- Job: outboard half of a robot wheel's swinging gearcase, and its outboard pivot.
- Datum: pivot axis and motor face; x to the axle, z outboard; heights with the arm raised. It then slopes 4.2° down to the axle; places on the housing, spring and switch are measured level and plumb from the pivot, not along the arm.
- Gearcase: joint at z = 6.5 with a 1 mm lip; holes for 2.2 mm screws at x = 20, ±14.4 and x = 39, ±16.2.
- Gears (x, tip radius, top z): 14, 4.1, 9.3; 30.5, 13.6, 9.1, its pinion to 13.6; 48.1, 14.1, 13.3. Pins of 2 mm at x = 14 and 30.5 end at z = 14 and 15.4.
- Motor: 2 mm shaft at x = 0, ending at z = 7; its pinion, 3.4 mm in tip radius, ends at z = 6.1.
- Housing: 7.4 mm pivot bore from z = 10 to 14. Its wall is at z = 10 near the pivot, 18.4 beyond x = 5. An upper stop above the axle takes 13 N. A slot in the roof, 17 to 18.8 mm high and from z = 6.1 to 9.75, lets the spring's lever through; its end at x = 11 is the lower stop.
- Spring: 10.7 N toward the axle, hooked at x = 4.5, 27 mm high, z = 8.
- Drop switch: struck near full drop, by a point at x = -3.5, 21.6 mm high, z = 1.5 to 6.5.
- Swing 25°; dust and hair. 60,000 a year.

One ABS moulding does five jobs here: lid, pivot, spring lever, switch striker and stop.

The outline is a row of lobes round the gears. Near the pivot the housing wall is close, so the plate stays at z = 8.3; over all three gears it rises to 15.4, with a 1.6 mm roof. The rim laps over the gearcase's lip, which keeps out most hair without a seal.

The pivot is a 7 mm stub, cored to even out its wall and to clear the motor shaft, which ends 0.5 mm above the plate's underside. An 11 mm collar at its root stops 0.3 mm short of the housing. Bosses steady the outer ends of both gear pins.

The horn is 3 mm thick and ends in a 1.6 mm eye. At 19 mm above the pivot it is 8 mm wide, so the spring bends it with 10.7 × 8 = 86 N mm, or 2.7 MPa. That is low enough for a load that never goes away. A 3 mm pin on the horn reaches 5 mm inboard to the switch. At full drop the horn's edge meets the end of the housing's slot.

The model, in FreeCAD:

```python
"""Left gear cover. The arm's outboard half, with the outboard pivot and the horn for the spring and the drop switch."""

import math
import FreeCAD as App
import Part
from FreeCAD import Vector

DRAFT = 0.7  # degrees
SMALL_CLEAR = 2.5
TYRE_D = 65
PIVOT_X = -44
PIVOT_Z = 36
CASE_Y = 120
STAGES = [(0.5, 11, 45), (0.6, 11, 44), (0.8, 10, 34)]  # module, teeth of pinion and wheel
FIRST_U, SECOND_U, ARM = (sum(m * (a + b) / 2 for m, a, b in STAGES[:k]) for k in (1, 2, 3))
TILT = math.degrees(math.asin((PIVOT_Z - TYRE_D / 2) / ARM))
LOBES = [(0, 14.6), (FIRST_U, 14.1), (SECOND_U, 16.1), (ARM, 16.7)]
CASE_SCREWS, CASE_BOSS = [(20, 14.4), (39, 16.2)], 7
CASE_WALL, CASE_PLATE, CASE_JOINT, CASE_W = 2, 1.8, 6.5, 15.4
LAYERS = [(2.6, 5.6), (6.1, 9.1), (9.5, 13.3)]  # the three gear wheels
TRUNNION_D = 7
PIN_D = 2
PIN_L = 14
WELL = [(-59.3, 98.8), (39.5, 98.8), (39.5, 122), (27, 122), (27, 138.4), (-39.3, 138.4), (-39.3, 130), (-59.3, 130)]
HORN_X0 = -50
HORN_X1 = -42
SPRING_X0 = -39.5
SPRING_Z = 63
STRIKER, STRIKER_D, STRIKER_L = (-3.5, 21.6), 3, 5  # the horn's pin, from the pivot; it works the switch in the last 3.5 of the wheel's drop
EYE_R, EYE_HOLE, EYE_T = 1.8, 1.6, 3  # the eye for the spring's hook


def both(*points):
    """The points and their mirror images below the x axis."""
    return [(x, side * y) for x, y in points for side in (1, -1)]


def slot(length, width, at, root, tip, turn=90):
    x, r = (length - width) / 2, width / 2
    edges = [
        Part.LineSegment(Vector(-x, -r, 0), Vector(x, -r, 0)),
        Part.Arc(Vector(x, -r, 0), Vector(x + r, 0, 0), Vector(x, r, 0)),
        Part.LineSegment(Vector(x, r, 0), Vector(-x, r, 0)),
        Part.Arc(Vector(-x, r, 0), Vector(-x - r, 0, 0), Vector(-x, -r, 0)),
    ]
    face = Part.Face(Part.Wire([edge.toShape() for edge in edges]))
    face.Placement = App.Placement(Vector(at[0], at[1], root), App.Rotation(Vector(0, 0, 1), turn))
    return face.extrude(Vector(0, 0, tip - root))


def posts(d, places, root, tip, draft=DRAFT):
    """Round bosses or cored holes, d across at the tip."""
    high, foot = abs(tip - root), min(root, tip)
    if not draft:
        return [Part.makeCylinder(d / 2, high, Vector(x, y, foot)) for x, y in places]
    radii = (d / 2 + high * math.tan(math.radians(draft)), d / 2)[::1 if tip > root else -1]
    return [Part.makeCone(*radii, high, Vector(x, y, foot)) for x, y in places]


def holes(d, places, z0, z1):
    return posts(d, places, z0, z1, 0)


HERE = [(0, 0)]
GEAR_PINS = [(FIRST_U, 0), (SECOND_U, 0)]


def lobed(lobes, inset, root, tip, draft=DRAFT):
    """The gearcase's outline, widest at root: a lobe round each gear."""
    narrowing = abs(tip - root) * math.tan(math.radians(draft))
    return [post for u, r in lobes for post in posts(2 * (r - inset - narrowing), [(u, 0)], root, tip, draft)]


def case_plan(inset, root, tip):
    solids = lobed(LOBES, inset, root, tip, 0)
    if inset:
        solids += [slot(2 * v + CASE_BOSS - 2 * inset, CASE_BOSS - 2 * inset, (u, 0), root, tip) for u, v in CASE_SCREWS]
    else:
        solids += posts(CASE_BOSS, both(*CASE_SCREWS), root, tip, 0)
    return solids


def spring_eye(at, back, root, tip):
    """A tongue with a hole for the spring's hook; its root lies toward back along x."""
    tongue = slot(4.5 + 2 * EYE_R, 2 * EYE_R, (at[0] + back * 2.25, at[1]), root, tip, 0)
    return tongue.cut(holes(EYE_HOLE, [at], root - 1, tip + 1)[0])


plate, high = CASE_JOINT + CASE_PLATE, [(FIRST_U + 2.5, 9.2), *LOBES[2:]]
eye = (SPRING_X0 + 0.1 - PIVOT_X, SPRING_Z - PIVOT_Z)
horn = [(HORN_X0 - PIVOT_X, 12), (HORN_X0 - PIVOT_X, eye[1] - 2.6), (-3, eye[1] + EYE_R), (HORN_X1 - PIVOT_X, eye[1] + EYE_R), (HORN_X1 - PIVOT_X, 19), (7, 11)]

horn_face = Part.Face(Part.makePolygon([Vector(x, y, CASE_JOINT) for x, y in [*horn, horn[0]]]))
horn_body = horn_face.extrude(Vector(0, 0, EYE_T))
horn_body = horn_body.makeFillet(1, [e for e in horn_body.Edges if e.BoundBox.ZLength > EYE_T / 2])
horn_body = horn_body.fuse(spring_eye(eye, -1, CASE_JOINT, CASE_JOINT + EYE_T)).removeSplitter()
striker = posts(STRIKER_D, [STRIKER], CASE_JOINT, CASE_JOINT - STRIKER_L, draft=0.55)[0]

# Outside
base, *others = case_plan(0, CASE_JOINT - 1, CASE_JOINT)
cover = base.multiFuse(others).removeSplitter()
for solids in (
    lobed(LOBES[:2], 0, CASE_JOINT, plate),
    lobed(high, 0, CASE_JOINT, CASE_W),
    posts(CASE_BOSS - 2 * (CASE_W - CASE_JOINT) * math.tan(math.radians(DRAFT)), both(*CASE_SCREWS), CASE_JOINT, CASE_W),
    [solid.rotated(Vector(0, 0, 0), Vector(0, 0, 1), TILT) for solid in (horn_body, striker)],
    posts(11, HERE, plate, WELL[-1][1] - CASE_Y - 0.3, draft=0),
    posts(TRUNNION_D, HERE, plate, CASE_W - 0.6),
):
    cover = cover.multiFuse(solids).removeSplitter()

# Inside
for solid in case_plan(0.96, CASE_JOINT - 2, CASE_JOINT) + lobed(high, CASE_WALL, CASE_JOINT - 1, CASE_W - 1.6):
    cover = cover.cut(solid)
cover = cover.removeSplitter()

# Screw bosses and pin bosses
for solids in (
    posts(CASE_BOSS - 0.42, both(*CASE_SCREWS), CASE_W - 1, CASE_JOINT, draft=0.55),
    posts(4.6, GEAR_PINS[:1], CASE_W - 1, LAYERS[1][1] + 0.4),
    posts(4.4, GEAR_PINS[1:], CASE_W - 1, CASE_W + 1.1),
):
    cover = cover.multiFuse(solids).removeSplitter()

# Holes
for solid in (
    posts(PIN_D + 0.03, GEAR_PINS[:1], plate, PIN_L + 0.2, 0.55)
    + holes(PIN_D + 0.05, GEAR_PINS[1:], plate, CASE_W + 0.1)
    + posts(3.4, HERE, CASE_JOINT - 1, CASE_W - 2.4)
    + posts(4.4, both(*CASE_SCREWS), CASE_W + 1, plate + 0.2, 0.55)
    + holes(SMALL_CLEAR, both(*CASE_SCREWS), CASE_JOINT - 1, plate + 1)
):
    cover = cover.cut(solid)

result = cover.removeSplitter()
Part.show(result)
```
